Where an air tube meets the bellows on the back of a glove's finger, the joint needs a housing that also anchors the bellows. Measure from the cloth under the housing's middle, forward to the fingertip.

- The axis of tube and bellows is 11 mm up.
- The bellows has a 9 mm inlet neck. Its first fold, 15.5 mm across, begins 9.5 mm ahead.
- A cup 11.2 mm across is cemented on the neck after the neck has been put through the housing from the front. The cup comes in from behind and its rim ends 7.9 mm ahead. A 6 mm tube leaves to the rear.
- Pressure drives the bellows back with 10.7 N; vacuum pulls it forward with 6.5 N.
- It sits on stretch neoprene 2 mm thick and is fixed while the cloth lies flat.
- 100,000 are needed a year.

One wall can take both forces if it stands between the first fold and the cup: the fold pushes on its front, the cup's rim pulls on its back. The gap between them is 1.6 mm, and the wall fills it. Its hole tapers from 9.5 to 9.25 mm, so the 9 mm neck passes and neither fold nor cup does.

Behind the wall is a crowned hood 14.4 mm wide, 18.4 mm high and 19 mm long, open at the rear for cup and tube. One core pulls out that way, with 0.6 degrees of draft. A window of 12 x 8 mm in each side leaves the cup and the tube behind it in sight. The edge of the cement stays hidden: it is at the cup's rim, 1.9 mm ahead of the window.

The thrust acts 11 mm up and tries to tip the block backward. A flange reaches 4.5 mm beyond each end, with three stitch holes across it. The front stitches are 26 mm from the rear edge, so they hold 10.7 x 11 / 26 = 4.5 N between them. Injection moulded PA6 is tough enough round the 1.2 mm holes.

CAD program (CadQuery, mm):

```python
"""Base block. The hood over the joint of tube and bellows, tacked on by a flange at each end. Its front wall stands between the first fold and the cup.
The origin is on the cloth under the block's middle; y points up and z to the rear, away from the fingertip."""

import cadquery as cq

CLOTH = 2
AXIS_H = 11  # above the cloth
ROOT_D = 9
SEW_W = 11
SEW_R = 1.5
EYE_D, EYE_PITCH, EYE_EDGE = 1.2, 3.4, 1.8  # three holes across each end of a flange
BLOCK_W, BLOCK_L, BLOCK_H, BLOCK_WALL, BLOCK_R, BLOCK_DRAFT = 14.4, 19, 18.4, 1.3, 5.5, 0.6
SEWN_IN = 0.2  # the stitches draw the block into the cloth
BLOCK_FOOT, SILL_T, BLOCK_FRONT = 16, 1.5, 1.6
BLOCK_REACH, NECK_PLAY = BLOCK_L / 2 + 4.5, 0.25  # to the end of each flange
WINDOW_L, WINDOW_FROM, WINDOW_TO = 12, 3, 11


def arch(sketch, width, height, radius):
    """The right side, top and left side of an arch, down to the shoulder on the left."""
    return (
        sketch.lineTo(width / 2, height - radius)
        .tangentArcPoint((width / 2 - radius, height), relative=False)
        .lineTo(radius - width / 2, height)
        .tangentArcPoint((-width / 2, height - radius), relative=False)
    )


front = (0, 0, -BLOCK_L / 2)


def flange(plane, length):
    return (
        cq.Workplane(plane, origin=front)
        .center(0, (SILL_T - SEWN_IN) / 2)
        .rect(SEW_W, SILL_T + SEWN_IN)
        .extrude(length, taper=BLOCK_DRAFT)
    )


flange_outline = cq.Workplane("XY").box(SEW_W, 2 * CLOTH, 2 * BLOCK_REACH).edges("|Y").fillet(SEW_R)
flanges = (
    flange("XY", BLOCK_REACH + BLOCK_L / 2)
    .union(flange("back", BLOCK_REACH - BLOCK_L / 2))
    .intersect(flange_outline)
)

hood = (
    arch(
        cq.Workplane("XY", origin=front)
        .moveTo(-BLOCK_FOOT / 2, -SEWN_IN)
        .lineTo(BLOCK_FOOT / 2, -SEWN_IN)
        .lineTo(BLOCK_FOOT / 2, SILL_T)
        .lineTo(BLOCK_W / 2, SILL_T),
        BLOCK_W,
        BLOCK_H,
        BLOCK_R,
    )
    .lineTo(-BLOCK_W / 2, SILL_T)
    .lineTo(-BLOCK_FOOT / 2, SILL_T)
    .close()
    .extrude(BLOCK_L, taper=BLOCK_DRAFT)
)

inner_w = BLOCK_W - 2 * BLOCK_WALL
room = (
    arch(
        cq.Workplane("back", origin=(0, 0, BLOCK_L / 2))
        .moveTo(-inner_w / 2, SILL_T)
        .lineTo(inner_w / 2, SILL_T),
        inner_w,
        BLOCK_H - BLOCK_WALL,
        BLOCK_R - BLOCK_WALL,
    )
    .close()
    .extrude(BLOCK_L - BLOCK_FRONT, taper=BLOCK_DRAFT)
)

neck = cq.Workplane(
    obj=cq.Solid.makeCone(
        ROOT_D / 2 + NECK_PLAY,
        (ROOT_D + NECK_PLAY) / 2,
        BLOCK_FRONT,
        pnt=cq.Vector(0, AXIS_H, -BLOCK_L / 2),
        dir=cq.Vector(0, 0, 1),
    )
)

window = (
    cq.Workplane("XY", origin=(0, (WINDOW_FROM + WINDOW_TO) / 2, 0))
    .box(2 * BLOCK_FOOT, WINDOW_TO - WINDOW_FROM, WINDOW_L)
    .edges("|X")
    .fillet(1)
)

# The rooms of stitch holes.
eyes = (
    cq.Workplane("ZX", origin=(0, -CLOTH, 0))
    .rarray(2 * (BLOCK_REACH - EYE_EDGE), EYE_PITCH, 2, 3)
    .circle(EYE_D / 2)
    .extrude(CLOTH + SILL_T + 0.1)
)

result = flanges.union(hood).cut(room).cut(neck).cut(window).cut(eyes)
```
